- Seals a flat cover to the rim of a motor's signal compartment: dust, splashed coolant and oil.
- The rim is 142 square with R22 corners and 3 mm wide.
- Three pry notches, 7 wide and 3 deep, break the rim's outer edge: one on each side, 22 below the middle, and one on top, 20 left of it, seen from behind. The rim is 6 wide there, so 3 remain behind each notch.
- Four stops on the cover, 7 across, on a 165 circle on the diagonals, land on posts 12 across that join the rim there, and hold the cover 1.0 mm off it.
- Four lugs on the cover's underside, one at the middle of each side, 16 long and 3 high, locate it inside the rim. Their outer faces lie 3.3 in from the rim's outer edge.
- The cover comes off for service.
- 5,000 needed each year.

The gap is fixed at 1.0 mm, so thickness sets the squeeze. I take 1.5 mm closed-cell NBR sponge, pressed by a third. It stands oil, and four small screws can close it; solid rubber would push back far harder at that squeeze.

A steel-rule die cuts it in one piece. The band is 3.1 wide and starts 0.2 inside the rim's outer edge, so it doesn't show. Its inner edge, 3.3 in, just meets the cover's lugs, so it can't be wider there. At each corner an ear surrounds the stop with a 7.2 hole, and at least 3.2 mm of sponge remains round it.

At the pry notches a 3.1 band would have almost nothing to lie on. There it reaches 6.5 in from the rim's outer edge, so it covers all 3 mm of metal behind the notch.

The model, in CadQuery:

```python
"""Cover gasket."""

import cadquery as cq

FRAME, CORNER_R = 142, 22
BOLT_CIRCLE = 165
HALF, BOLT_R = FRAME / 2, BOLT_CIRCLE / 2
DIAGONAL = (45, 135, 225, 315)
NOTCH = 7
NOTCHES = ((0, -22), (180, 22), (90, 20))  # which side, and how far along it
GASKET_T = 1.5
GASKET_W = 3.1
STOP_D = 7


def rounded_plate(length, width, radius):
    return (
        cq.Workplane("XY")
        .rect(length, width)
        .extrude(GASKET_T)
        .edges("|Z")
        .fillet(radius)
    )


outer, inner, ear = 0.2, 0.2 + GASKET_W, STOP_D + 2 * GASKET_W + 0.4

ears = (
    cq.Workplane("XY")
    .polarArray(BOLT_R + ear / 2, DIAGONAL[0], 360, 4)
    .slot2D(2 * ear, ear)
    .extrude(GASKET_T)
)
opening = rounded_plate(FRAME - 2 * inner, FRAME - 2 * inner, CORNER_R - inner).cut(ears)
for side, along in NOTCHES:
    notch = rounded_plate(7, NOTCH + 7, 1.5).translate((HALF - 3, along, 0))
    opening = opening.cut(notch.rotate((0, 0, 0), (0, 0, 1), side))

stops = (
    cq.Workplane("XY")
    .polarArray(BOLT_R, DIAGONAL[0], 360, 4)
    .circle(STOP_D / 2 + 0.1)
    .extrude(GASKET_T)
)
gasket = (
    rounded_plate(FRAME - 2 * outer, FRAME - 2 * outer, CORNER_R - outer)
    .cut(opening)
    .cut(stops)
)

result = gasket
```
